A radio-controlled mower raises its cutting head with an electric actuator that hangs in front of a 4 mm steel bulkhead. This piece ties the top of the hanger to that bulkhead. Measure from the bulkhead's front face, the centre line and the top of the hanger's post. The post is 12 thick and 50 wide and stands against the bulkhead. From it a 10 mm rib runs forward to 61 mm, with its top edge level with the post. This piece is welded to the bulkhead, the post and the rib, and painted with them. The actuator's pin has a 20 mm head and goes in sideways, 45 mm forward and 44.5 mm down; its way must stay clear. Standing thrust is 18 kN upward at the pin. Post and rib carry about two thirds of the moment, which leaves just under 300 N m for this piece. It also holds two M8 bolts with 16 mm washers for cable ties. It works outdoors; we need 300 a year.

The load is a bending moment at the wall, so I want depth there without blocking the pin. A channel does both: 5 mm S235, laser-cut and folded twice, 110 wide, 60 long and 36 deep, open downward over the rib.

Its section modulus is about 3,340 mm³, so 300 N m gives 90 MPa. A flat plate of the same thickness would have under 500 mm³ and would yield.

The flanges end 31 mm below the post's top. The pin's head reaches up to 34.5 mm below it, so it slides in under them with 3.5 mm to spare.

The two 9 mm holes are 36 mm off centre. There the washers lie on flat metal, just inside the bend radius. The front lower corners are rounded to 10 mm.

CAD program (FreeCAD, mm):

```python
"""Actuator bracket. x = 0 is the bulkhead's front face, and forward is -x; z = 0 is the bracket's top face, 5 mm above the post's top."""

import FreeCAD as App
import Part
from FreeCAD import Vector

LEFT, RIGHT = -1, 1
SIDES = (LEFT, RIGHT)
CLEAR = {3: 3.4, 4: 4.5, 6: 6.6, 8: 9, 10: 11, 12: 13, 20: 21}  # clearance holes, by thread
BEND_R = {2: 2, 3: 3.5, 4: 5, 5: 5, 6: 8}  # inside radius on the brake, by thickness
BRACKET_T = 5
BRACKET_DROP = 36
BRACKET_HALF = 55
BRACKET_OUT = 60
BRACKET_BOLTS = [(-22, s * 36) for s in SIDES]  # the looms are tied to these


def rounded_block(x0, x1, half, z0, z1, radius):
    """A box centred on y = 0, with its two top edges along x rounded."""
    box = Part.makeBox(x1 - x0, 2 * half, z1 - z0, Vector(x0, -half, z0))
    top = [e for e in box.Edges
           if abs(e.CenterOfMass.z - z1) < 1e-6 and abs(abs(e.CenterOfMass.y) - half) < 1e-6]
    return box.makeFillet(radius, top)


inside = BEND_R[BRACKET_T]
outer = rounded_block(-BRACKET_OUT, 0, BRACKET_HALF, -BRACKET_DROP, 0, inside + BRACKET_T)
inner = rounded_block(-BRACKET_OUT - 1, 1, BRACKET_HALF - BRACKET_T, -BRACKET_DROP - 1, -BRACKET_T, inside)
bracket = outer.cut(inner)

# the front lower corners of the two legs
corners = [e for e in bracket.Edges
           if abs(e.CenterOfMass.x + BRACKET_OUT) < 1e-6 and abs(e.CenterOfMass.z + BRACKET_DROP) < 1e-6]
bracket = bracket.makeFillet(10, corners)

for x, y in BRACKET_BOLTS:
    bracket = bracket.cut(Part.makeCylinder(CLEAR[8] / 2, BRACKET_T + 2, Vector(x, y, -BRACKET_T - 1)))

result = bracket
Part.show(result)
```
